In a robot's spring balancer, this part gathers the push of two nested coil springs and passes it to a rod as a pull, 26 kN at rest and 59 kN at the end of the stroke. Taking the rod's rear end face as zero, the outer spring (300 mm outside, 234 inside) ends 16 mm behind it and the inner spring (224 outside, 176 inside) ends 8 mm behind it; the rod is 60 mm across, with four M12 threads on a 38 mm circle in that face. The can round it has a 324 mm bore, its lid lies 43 mm behind zero, and a fixed sleeve comes within 18 mm ahead of zero after the longest stroke of 174 mm; 400 are needed a year.

The part is a stepped disc. I cast it in ductile iron, which is strong enough for a bent plate, and turn it all over, since both spring seats must be square to the rod.

Each spring sits on its own step round a pilot. The pilots are 227 and 171 mm across, which leaves 3.5 and 2.5 mm of play a side inside the coils. The disc is 290 mm across and clears the can by 17 mm. It thickens inward, from 18 mm under the outer spring to 26 and then 40 mm, as the bending moment grows toward the rod.

A socket 6 mm deep centres the rod. Four M12 screws pull the joint together and carry 59 / 4 = 15 kN each. Their heads lie in a recess 12 mm deep, so nothing stands out toward the lid, which stays 9 mm away.

The model, in build123d:

```python
"""Piston, turned about X. The rod's rear end face, the brief's zero, lies at x = -72, and the rod runs from it toward +X."""

import math
from dataclasses import dataclass, field
from build123d import *

def polar(radius, angle, centre=(0, 0)):
    return (centre[0] + radius * math.cos(math.radians(angle)), centre[1] + radius * math.sin(math.radians(angle)))


def circle_of(count, radius, start=0, centre=(0, 0)):
    return [polar(radius, start + 360 * k / count, centre) for k in range(count)]


def spot(axis, level, at=(0, 0)):
    """The point at a level along an axis ("Y" or "-Y")."""
    return Vector({"X": (level, *at), "Y": (at[0], level, at[1]), "Z": (*at, level)}[axis[-1]])


def sign(way):
    return -1 if way[0] == "-" else 1


def facing(way, level, at=(0, 0), turn=0):
    """A place whose z points that way."""
    return Plane(spot(way, level, at), x_dir=spot(way, 0, (1, 0)), z_dir=spot(way, sign(way))).location * Rot(0, 0, turn)


def outline(*corners):
    """A closed outline as (start, middle of an arc or None, end). A corner's third number rounds it, or chamfers it if negative."""
    bends = []
    for before, here, after in zip(corners[-1:] + corners[:-1], corners, corners[1:] + corners[:1]):
        p, size = Vector(here[:2]), here[2] if len(here) > 2 else 0
        a, b = (Vector(before[:2]) - p).normalized(), (Vector(after[:2]) - p).normalized()
        half = math.radians(a.get_angle(b)) / 2
        back = size / math.tan(half) if size > 0 else -size
        middle = tuple(p + (a + b).normalized() * (size / math.sin(half) - size))[:2] if size > 0 else None
        bends.append((tuple(p + a * back)[:2], middle, tuple(p + b * back)[:2]))
    return linked(bends)


def linked(bends):
    parts = [part for bend, after in zip(bends, bends[1:] + bends[:1]) for part in (bend, (bend[2], None, after[0]))]
    return [part for part in parts if math.dist(part[0], part[2]) > 1e-6]


def sketch(parts, plane):
    with BuildSketch(plane) as drawn:
        with BuildLine():
            for start, middle, end in parts:
                ThreePointArc(start, middle, end) if middle else Line(start, end)
        make_face()
    return drawn.sketch


def turned(profile, axis="Z", at=(0, 0), mode=Mode.ADD):
    """Revolves corners (radius, level) about an axis through at."""
    across, along = spot(axis, 0, (0, -1)), spot(axis, 1)
    plane = Plane(spot(axis, 0, at), x_dir=across, z_dir=across.cross(along))
    revolve(sketch(outline(*profile), plane), Axis(plane.origin, along), mode=mode)


PITCH = {3: 0.5, 4: 0.7, 5: 0.8, 6: 1, 8: 1.25, 10: 1.5, 12: 1.75, 16: 2, 20: 2.5}
CLEARANCE = {3: 3.4, 4: 4.5, 5: 5.5, 6: 6.6, 8: 9, 10: 11, 12: 13.5, 16: 17.5}  # ISO 273, medium
DRILL_POINT = 0.3  # height of a 118 degree point, in diameters; drills over 25 are flat, but for those that a reamer follows


@dataclass
class Holes:
    """Drilled holes with their mouths at a level; tap and tap_deep if threaded, sink the diameter of a countersink."""
    way: str
    level: float
    points: list
    d: float
    deep: float
    tap: float = 0
    tap_deep: float = 0
    reamed: bool = False
    on: Location = field(default_factory=Location)
    sink: float = 0

    @property
    def places(self):
        return [self.on * facing(self.way, self.level, p) for p in self.points]

    def cutters(self):
        r, above = self.d / 2, 2
        mouth = [(r, -self.tap_deep), (self.tap / 2, -self.tap_deep), (self.tap / 2, above)] if self.tap else [(r, above)]
        if self.sink:
            mouth[-1:] = [(self.tap / 2, (self.tap - self.sink) / 2), (self.sink / 2 + above, above)]
        with BuildPart() as drill:
            turned([(0, -self.deep - DRILL_POINT * self.d * (self.d <= 25 or self.reamed)), (r, -self.deep), *mouth, (0, above)])
        return [place * drill.part for place in self.places]


def tapped(way, level, points, size, grip, pitch=0, on=Location()):
    """Threads for screws that go grip deep: tapped two pitches further, drilled three more."""
    pitch = pitch or PITCH[size]
    return Holes(way, level, points, round(size - pitch, 1), grip + 5 * pitch, size, grip + 2 * pitch, on=on)


@dataclass
class Bolts:
    """A screwed joint: the heads look toward way and bear at head; the thread begins at joint."""
    size: int
    length: int
    way: str
    head: float
    joint: float
    points: list
    on: Location = field(default_factory=Location)
    kind: str = "Screw"

    @property
    def name(self):
        return f"{self.kind} M{self.size}x{self.length}"

    @property
    def clear(self):
        return Holes(self.way, self.head, self.points, CLEARANCE[self.size], abs(self.head - self.joint) + 1)

    @property
    def thread(self):
        return tapped(self.way, self.joint, self.points, self.size, self.length - abs(self.head - self.joint), on=self.on)


def machine(*cuts):
    """Cuts seats, faces and teeth first, and then the holes."""
    for drilled in (False, True):
        cutters = [cutter for cut in cuts if isinstance(cut, Holes) == drilled for cutter in cut.cutters()]
        if cutters:
            add(cutters, mode=Mode.SUBTRACT)


LEAD = 0.8            # chamfer at the mouth of a fit
PLAY = 0.08           # a spigot is this much under its bore
PISTON_SCREWS = Bolts(12, 45, "-X", -94, -72, circle_of(4, 19, 45))
PISTON = [(8, -94), (32, -94), (32, -106, -1), (145, -106, -4), (145, -88, -1), (113.5, -88), (113.5, -80, -1), (85.5, -80), (85.5, -66, -2),
          (30 + PLAY / 2, -66, -LEAD), (30 + PLAY / 2, -72), (8, -72)]


def lathed(profile, axis="Z", *cuts):
    with BuildPart() as part:
        turned(profile, axis)
        machine(*cuts)
    return part.part


result = lathed(PISTON, 'X', PISTON_SCREWS.clear)
```
